Upright inside the right leaf of a sliding door, between the window and the meeting edge. It holds one side of the pane's retainer and stiffens the border against the end-of-travel blow. Datum: x from the meeting edge, y back from the front, z from the floor, in mm.

- Front sheet's inner side at y 1.5. A back return covers x 0 to 22 with its inner side at y 23.5; screw collars under it reach x 15.3.
- Pane's room starts at x 89. Seven M4 studs at x 80, 220 apart, the middle one at z 1,118.
- Cross members 520 long butt against it at x 57.5.
- Handle parts are fitted from behind and need x 23 to 54 clear right through the leaf, z 1,030 to 1,180.
- Height free: z 23.5 to 1,992.5.
- Blow: 500 N sideways at z 1,310, 40 behind the front.
- Weldable to 1.5 mm steel; 1,000 a year.

The blow acts about 28 mm behind the middle of the border's depth, so it twists the border with 500 x 0.028 = 14 N m. An open channel of thin sheet is weak in twist, so the stiffener closes it. It is S235, 1.5 thick, laser cut, folded, welded in and powder coated with the leaf.

A foot 33 wide lies on the front sheet and carries the studs. A leg 22 deep stands at x 56, clear of the handle and in line with the cross members' ends. Above z 1,200 the leg folds again, toward the meeting edge, and laps the return by 4 for a stitch weld, 2.7 short of the collars. The tube encloses about 56 x 23 mm, and 14 N m puts only 14,000 / (2 x 1,288 x 1.5) = 3.6 MPa of shear in its walls.

The fold stops there, because the handle just below is fitted through the open back. A rounded relief 24 long and 5 deep in the leg lets the fold end cleanly.

CAD program (OpenSCAD, mm):

```openscad
/*
Stiffener. Upright angle of the right (1) or left (-1) leaf, with holes for the retainer's clinch studs.
Its fold is welded under the meeting return: from its top down past the height of the blow, that border is a tube which the blow cannot twist.
The right leaf's piece comes out upside down: x runs from the pane's room (89 in the leaf) toward the meeting edge,
y back from the front sheet's inner side (1.5) and z from the leaf's mid-height (1,008), up until the mirror at the end and down after it.
*/

$fn = 96;
eps = 0.01;

SKIN = 1.5;
BREAK = 0.25;  // edge break of the blanks that are too long to tumble, and pass a deburring brush instead
WIDTH = 635;
TOP = 1994;
BOTTOM = 22;
DEPTH = 25;
MIDDLE = WIDTH / 2;
MIDDLE_Z = (TOP + BOTTOM) / 2;
RETURN = 22;
WINDOW_W = 425;
WINDOW_Z = 1118;
PANE_LAP = 14;
PANE_ROOM = 2;
PANE_W = WINDOW_W + 2 * PANE_LAP;
ROOM_X = PANE_W / 2 + PANE_ROOM;
STUD_PITCH = 2 * (WINDOW_Z - MIDDLE_Z);  // lets the stiffener on the window's other side, which has one hole more, fit either way up
STIFFENER = [1963, 8, STUD_PITCH];  // length, holes, pitch; only the length is used here, the 8 holes are the other stiffener's
LONG_RETAINER = [1460, 7, STUD_PITCH];
STIFFENER_FOOT = 33;
STIFFENER_LEG = DEPTH - 2 * SKIN;
FOLD_Z = 1200;  // above the handle the meeting stiffener folds under its return too, clear of the collars
FOLD_LAP = 4;
FOLD_RELIEF = [10, 24, 2];  // across, along, corner radius; centred on the leg's edge
STUD_X = 9;
STUD_D = 4;

// Evenly spaced places about the middle of a strip.
function row(count, pitch) = [for (k = [0 : count - 1]) (k - (count - 1) / 2) * pitch];

side = 1;

half = STIFFENER[0] / 2;
start = FOLD_Z - MIDDLE_Z;
foot = STIFFENER_FOOT;
leg = STIFFENER_LEG;
fold_end = MIDDLE - RETURN + FOLD_LAP - ROOM_X;
outer = 2 * SKIN;  // outside radius of the bends; the inside radius is SKIN
relief_z = start - FOLD_RELIEF[1] / 2;

// Flat of the sheet, from a bend at x = 0 to a free edge or the next bend at x = width.
// Both ends and the free edge are broken; the edges across the sheet stay sharp.
module flat(width, length, free = true) {
    hull() {
        translate([0, 0, BREAK])
            cube([width - (free ? BREAK : 0), SKIN, length - 2 * BREAK]);
        translate([0, BREAK, 0])
            cube([width, SKIN - 2 * BREAK, length]);
    }
}

// Quarter bend about the z axis, from +x to +y, with both ends broken
module bend(length) {
    rotate_extrude(angle = 90)
        translate([SKIN, 0])
            hull() {
                translate([0, BREAK])
                    square([SKIN, length - 2 * BREAK]);
                translate([BREAK, 0])
                    square([SKIN - 2 * BREAK, length]);
            }
}

// Rounded slot along x, with corner radius r1 at x and r2 at x + h
module slot(x, h, r1, r2) {
    dy = FOLD_RELIEF[0] / 2 - FOLD_RELIEF[2];
    dz = FOLD_RELIEF[1] / 2 - FOLD_RELIEF[2];
    hull()
        for (y = [-dy, dy], z = [-dz, dz])
            translate([x, leg + y, relief_z + z])
                rotate([0, 90, 0])
                    cylinder(h = h, r1 = r1, r2 = r2);
}

// Relief through the leg, flared at both sides of the sheet to break its edges
module relief() {
    r = FOLD_RELIEF[2];
    slot(foot - SKIN - BREAK, SKIN + 2 * BREAK, r, r);
    slot(foot - SKIN - BREAK, 2 * BREAK, r + 2 * BREAK, r);
    slot(foot - BREAK, 2 * BREAK, r, r + 2 * BREAK);
}

module angle_leg() {
    difference() {
        translate([foot, outer, -half])
            rotate([0, 0, 90]) {
                // up to the fold's bend, over the whole length
                flat(leg - 2 * outer, 2 * half, free = false);
                // up to the leg's free edge, below the fold
                flat(leg - outer, relief_z + half);
            }
        relief();
    }
}

module fold() {
    translate([foot + SKIN, leg - outer, start])
        rotate([0, 0, 90])
            bend(half - start);
    translate([foot + SKIN, leg - SKIN, start])
        flat(fold_end - foot - SKIN, half - start);
}

module studs() {
    for (z = row(LONG_RETAINER[1], LONG_RETAINER[2]))
        translate([STUD_X, -eps, WINDOW_Z - MIDDLE_Z + z])
            rotate([-90, 0, 0])
                cylinder(h = SKIN + 2 * eps, d = STUD_D);
}

module stiffener() {
    difference() {
        union() {
            translate([foot - outer, 0, -half])
                mirror([1, 0, 0])
                    flat(foot - outer, 2 * half);
            translate([foot - outer, outer, -half])
                rotate([0, 0, -90])
                    bend(2 * half);
            angle_leg();
            fold();
        }
        studs();
    }
}

mirror([0, 0, side > 0 ? 1 : 0])
    stiffener();
```
